A small contact tells a power shelf that its power contacts have met the busbar, by touching it after they do. Positions run from the busbar's middle (x), the mounting face (y, rack negative) and the housing's mid-height (z). The contact lies level at z -14.1, just above the housing floor.

- Busbar face anywhere from x 2.5 to 3.3, arriving along y; its end stops between y -7.5 and -2.
- The last power row bears at y -15.5, and its lead-in first meets a bar face at x = 3 at y -17.5; touch at least 1.5 mm later.
- A plastic rail ends at y 14, with a blind hole 1.8 wide, 0.6 high and 5.25 deep at x 8.5 to hold the contact. The rail's inner face is at x 6.6 there, and its draft brings it to 6.35 at y -15.
- A slit in the housing, 0.75 high, guides the tip ahead of y -15, down to y -16.7.
- A resistor lead, 0.5 in diameter, is soldered on at x 4.3, from y 19 back.
- Current 6 mA.
- Two a connector, 100,000 a year.

The current is tiny, so spring travel decides the shape. The contact is blanked flat from 0.6 mm phosphor bronze and silver plated. The beam bends in the plane of the strip, so there is no forming and no bend angle to hold.

The beam is 1.4 mm wide and 27.5 mm long from root to crest, which gives about 2.2 N/mm. The crest stands 2.1 mm from the middle. A bar face at x = 3 moves it 0.9 mm and gets 2 N; at x = 2.5 about 0.9 N is left. At x = 3.3 the stress is about 370 MPa, and the beam still clears the rail, by 0.15 mm at y -15.

The crest bears at y = -13.5, 2.0 mm behind the last power row. Both meet the bar's end sooner, on their lead-ins: with the bar face at x = 3, the power row at y -17.5 and this beam at -15.3, so it touches 2.2 mm later. That proves the power contacts, not full depth: the bar still has 7 to 14 mm to go. A prong 5 mm long, with barbs standing 0.15 mm out on each side, grips the hole. A 1.2 mm wide tail runs to y = 22 and gives the resistor lead 3 mm to solder on.

The model, in CadQuery:

```python
"""Sense contact. x and y run as in the housing; z = 0 is the middle of the strip's thickness, which lies at z -14.1 there."""

from math import cos, radians, tan
import cadquery as cq

BUSBAR_T = 6
RAIL_END = 14
SENSE_T = 0.6
SENSE_X = 4.2
SENSE_Y = -13.5
SENSE_BEAM = 1.4
SENSE_BITE, SENSE_RAMP, SENSE_R, SENSE_TIP = 0.9, 32, 1.2, -16.4  # the bite is that of the rounded crest
SENSE_BRIDGE, SENSE_TAIL, SENSE_TAIL_W = 2.5, 22, 1.2
PRONG_X = 8.5
PRONG_W = 1.8
PRONG_L = 5
BARB = 0.15
TAIL_X = SENSE_X + (SENSE_BEAM - SENSE_TAIL_W) / 2


def sense_outline():
    """Corners (x, y, radius) of the blanked sense contact: barbed prong, bridge, solder tail and beam."""
    near, far, back = PRONG_X - PRONG_W / 2, PRONG_X + PRONG_W / 2, RAIL_END + SENSE_BRIDGE
    inner, outer, tail = SENSE_X - SENSE_BEAM / 2, SENSE_X + SENSE_BEAM / 2, TAIL_X - SENSE_TAIL_W / 2
    tip, ramp, r = RAIL_END - PRONG_L, radians(SENSE_RAMP), SENSE_T / 2
    apex = BUSBAR_T / 2 - SENSE_BITE - SENSE_R * (1 / cos(ramp) - 1)
    barbs = [(out, y + along) for y in (tip + PRONG_L / 4, tip + PRONG_L * 3 / 4) for out, along in ((BARB, 0), (0, BARB))]
    return [(near + BARB, tip, r), (far - BARB, tip, r), *[(far + out, y, 0) for out, y in barbs], (far, back, r), (outer, back, r),
            (outer, SENSE_TAIL, r), (tail, SENSE_TAIL, r), (tail, back, r), (inner, RAIL_END, r), (inner, SENSE_Y + (inner - apex) / tan(ramp), r),
            (apex, SENSE_Y, SENSE_R), (apex + (SENSE_Y - SENSE_TIP) * tan(ramp), SENSE_TIP, r), (outer, SENSE_TIP, r),
            (outer, RAIL_END, 2 * r), (near, RAIL_END, 0), *[(near - out, y, 0) for out, y in barbs[::-1]]]


def make_sense_contact():
    # Set back from the power fingers, so that it makes last and breaks first
    corners = sense_outline()
    points = [corner[:2] for corner in corners]
    blank = cq.Sketch().polygon([*points, points[0]])
    for x, y, radius in corners:
        if radius:
            blank = blank.vertices(cq.selectors.NearestToPointSelector((x, y, 0))).fillet(radius).reset()
    return cq.Workplane("XY").placeSketch(blank).extrude(SENSE_T / 2, both=True)


result = make_sense_contact()
```
